Please design the lower deck of a small racing quadcopter. It carries the electronics and lies on top of the four arms. Datum is the centre between the motors, nose towards -y.

- Arms: 24 mm wide, 25° off the cross axis, motors at (±108.8, ±88.1). Cover each to 83 mm from its motor. M3 screws at (±24.7, ±56.6) and (±30.6, ±43.9).
- Posts, 5 mm across, M3: (±24, ±41.5) and (±24, -106).
- Boards, centred: M3 on a 30.5 mm square, and on 40 to 45 mm.
- Upright camera plate: tabs 8 x 1.5 mm at (±9.3, -106).
- Plate under the arms: wire ways 16 x 12 at (0, ±10.5), 20 mm strap slots at (±21.5, 0).

A receiver and transmitter need 50 mm behind y 46.5. Each arm pushes up with 62 N at the covered edge; the nose posts press down with 6 N together. Maximum length 250 mm. 3,000 a year, and every gram counts.

The plate needs stiffness for little mass and has no features out of its plane, so I rout it from 1.5 mm carbon-epoxy sheet. It is 225 mm long and 56 mm wide, which puts its edge 4 mm outside the post centres. Four lobes widen it to about 78 mm, and their outer edges are square to the arms, so each arm bears across its full width.

The nose runs about 18 mm ahead of the camera plate. The tail reaches y 100.5 and gives the radio gear 54 mm.

Crossed ribs lighten both ends. Where the arms' support stops, about 27 mm of width remains: 6 N × 41 mm / (27 × 1.5² / 6) = 24 MPa, low for this sheet.

Slanted slots take the 40 to 45 mm boards. A round hole and a triangular window open over the wire ways. Post and controller holes have no lead-in, so posts and spacers stand on their whole end faces. The tab slots are 1.6 mm wide, 0.1 mm over the tab.

CAD program (build123d, mm):

```python
"""Main plate."""

from math import cos, radians, sin, sqrt, tan
from build123d import *

PLATE_T = 1.5
SCREW_HOLE = 3.2  # M3 clearance
LEAD_IN = 0.3  # at the upper mouths of screw holes, except under a post or spacer
M3_SLOT = 3.1
TIGHT_R = 0.8  # the smallest inside corner
WHEELBASE, DIAGONAL_ANGLE = 280, 39
MOTOR_X = WHEELBASE / 2 * cos(radians(DIAGONAL_ANGLE))
MOTOR_Y = WHEELBASE / 2 * sin(radians(DIAGONAL_ANGLE))
SWEEP = 25  # of each arm from the cross axis
BODY_W, CORNER_R = 56, 4.5
POST_X, POST_Y, NOSE_POST_Y = 24, 41.5, -106
ROOT_SCREW_X, ROOT_SCREW_PITCH = -89.5, 14
LOBE_X, LOBE_Y, LOBE_R = -83, -13.2, 1  # the lobe's corner, in the arm's axes
LOBE_START = 27.5  # where it leaves the side of the plate
STRAP_X, STRAP_W = 21.5, 3
CROSS_SLOPE = 0.65  # crossed ribs: across per along
CROSS_END_APEX, CROSS_SIDE_APEX, CROSS_R = 3.5, 1.5, 1.5
MAIN_NOSE, MAIN_TAIL = -124.5, 100.5
MAIN_CROSS_Y, MAIN_CROSS = (-72.5, 49.5), (30, 45, 2.3)  # width, length, radius of the side windows
BAY_Y, BAY_W, BAY_L, BAY_R = (-34.5, 86.3), 30, 16, 2
MAIN_STRAP_PITCH, MAIN_STRAP_L = 77, 26
NOSE_SLOT_Y, NOSE_SLOT_L = -110.5, 20
STACK_PITCH = 30.5  # standard flight controller square, M3
BOARD_PITCH = (40, 45)  # larger controller and distribution boards, M3
WIRE_HOLE_Y, WIRE_HOLE_D = -10.5, 11
WIRE_WINDOW = [(12.5, 7, TIGHT_R), (0, 13.2, 5)]
TAB_X = 9.3
TAB_SLOT_W, TAB_SLOT_L = PLATE_T + 0.1, 9.2  # cut to the measured sheet: until it is pinched, a tab has 0.1 of play fore and aft and 0.15 sideways
QUARTERS = [(1, -1), (-1, -1), (-1, 1), (1, 1)]
ARM_PLACES = [Location((sx * MOTOR_X, sy * MOTOR_Y), sy * (90 - sx * (90 - SWEEP))) for sx, sy in QUARTERS]
ROOT_SCREWS = [(arm * Pos(ROOT_SCREW_X, s * ROOT_SCREW_PITCH / 2)).position for arm in ARM_PLACES for s in (1, -1)]
ROOT_POSTS = [Vector(sx * POST_X, sy * POST_Y) for sx, sy in QUARTERS]
NOSE_POSTS = [Vector(s * POST_X, NOSE_POST_Y) for s in (1, -1)]
POSTS = ROOT_POSTS + NOSE_POSTS
STACK_HOLES = [Vector(sx * STACK_PITCH / 2, sy * STACK_PITCH / 2) for sx, sy in QUARTERS]
TAB_SLOTS = [(s * TAB_X, NOSE_POST_Y) for s in (1, -1)]
LOBE = (ARM_PLACES[-1] * Pos(LOBE_X, LOBE_Y)).position
LOBE_END = LOBE.Y + (LOBE.X - BODY_W / 2) / tan(radians(SWEEP))


def about_y(half):
    """Corners of a figure that is symmetric about the y axis."""
    return half + [(-x, y, r) for x, y, r in reversed(half) if x]


def about_x(half):
    """Corners of a figure that is symmetric about the x axis."""
    return half + [(x, -y, r) for x, y, r in reversed(half) if y]


def rounded(corners):
    """A polygon with a radius of its own at each corner."""
    with BuildSketch() as figure:
        Polygon(*[(x, y) for x, y, _ in corners], align=None)
        for x, y, radius in corners:
            if radius:
                fillet(figure.vertices().sort_by_distance((x, y, 0))[0], radius)
    return figure.sketch


def screw_slots(pitches, width, diagonal, square=False):
    """Four radial slots for screws between two pitches, on a cross or at the corners of a square."""
    near, far = (p / 2 * (sqrt(2) if square else 1) for p in pitches)
    with BuildSketch() as slots:
        with PolarLocations((near + far) / 2, 4, 45 if diagonal else 0):
            SlotCenterToCenter(far - near, width)
    return slots.sketch


def crossed_ribs(width, length, radius):
    """Four triangular windows that leave a cross of ribs."""
    end = about_y([(0, CROSS_END_APEX, CROSS_R), ((length / 2 - CROSS_END_APEX) * CROSS_SLOPE, length / 2, CROSS_R)])
    side = about_x([(width / 2, (width / 2 - CROSS_SIDE_APEX) / CROSS_SLOPE, radius), (CROSS_SIDE_APEX, 0, radius)])
    with BuildSketch() as windows:
        with PolarLocations(0, 2):
            add(rounded(end))
            add(rounded(side))
    return windows.sketch


def lobe_corners(end_radius):
    """One lobe, from the waist outward: its outer edge is square to the arm."""
    return [(BODY_W / 2, LOBE_START, 2), (LOBE.X, LOBE.Y, LOBE_R), (BODY_W / 2, LOBE_END, end_radius)]


rear_lobe = lobe_corners(2)
front_lobe = [(x, -y, r) for x, y, r in reversed(rear_lobe)]
with BuildPart() as plate:
    with BuildSketch():
        add(rounded(about_y([(BODY_W / 2, MAIN_NOSE, CORNER_R), *front_lobe, *rear_lobe, (BODY_W / 2, MAIN_TAIL, CORNER_R)])))
    extrude(amount=PLATE_T, dir=(0, 0, 1))
    with BuildSketch():  # windows
        with Locations(*[(0, y) for y in MAIN_CROSS_Y]):
            add(crossed_ribs(*MAIN_CROSS))
        with Locations(*[(0, y) for y in BAY_Y]):
            RectangleRounded(BAY_W, BAY_L, BAY_R)
        with Locations((0, WIRE_HOLE_Y)):
            Circle(WIRE_HOLE_D / 2)
        add(rounded(about_y(WIRE_WINDOW)))
    extrude(amount=PLATE_T, dir=(0, 0, 1), mode=Mode.SUBTRACT)
    with BuildSketch():  # slots for straps, boards and the camera plate
        with GridLocations(2 * STRAP_X, MAIN_STRAP_PITCH, 2, 3):
            SlotOverall(MAIN_STRAP_L, STRAP_W, rotation=90)
        with Locations((0, NOSE_SLOT_Y)):
            SlotOverall(NOSE_SLOT_L, STRAP_W, rotation=90)
        add(screw_slots(BOARD_PITCH, M3_SLOT, diagonal=True, square=True))
        with Locations(*TAB_SLOTS):
            SlotOverall(TAB_SLOT_L, TAB_SLOT_W)
    extrude(amount=PLATE_T, dir=(0, 0, 1), mode=Mode.SUBTRACT)
    with Locations((0, 0, PLATE_T)):
        with Locations(*ROOT_SCREWS):
            CounterSinkHole(SCREW_HOLE / 2, SCREW_HOLE / 2 + LEAD_IN, counter_sink_angle=90)
        with Locations(*POSTS, *STACK_HOLES):  # plain, so that posts and spacers stand on their whole end face
            Hole(SCREW_HOLE / 2)

result = plate.part
```
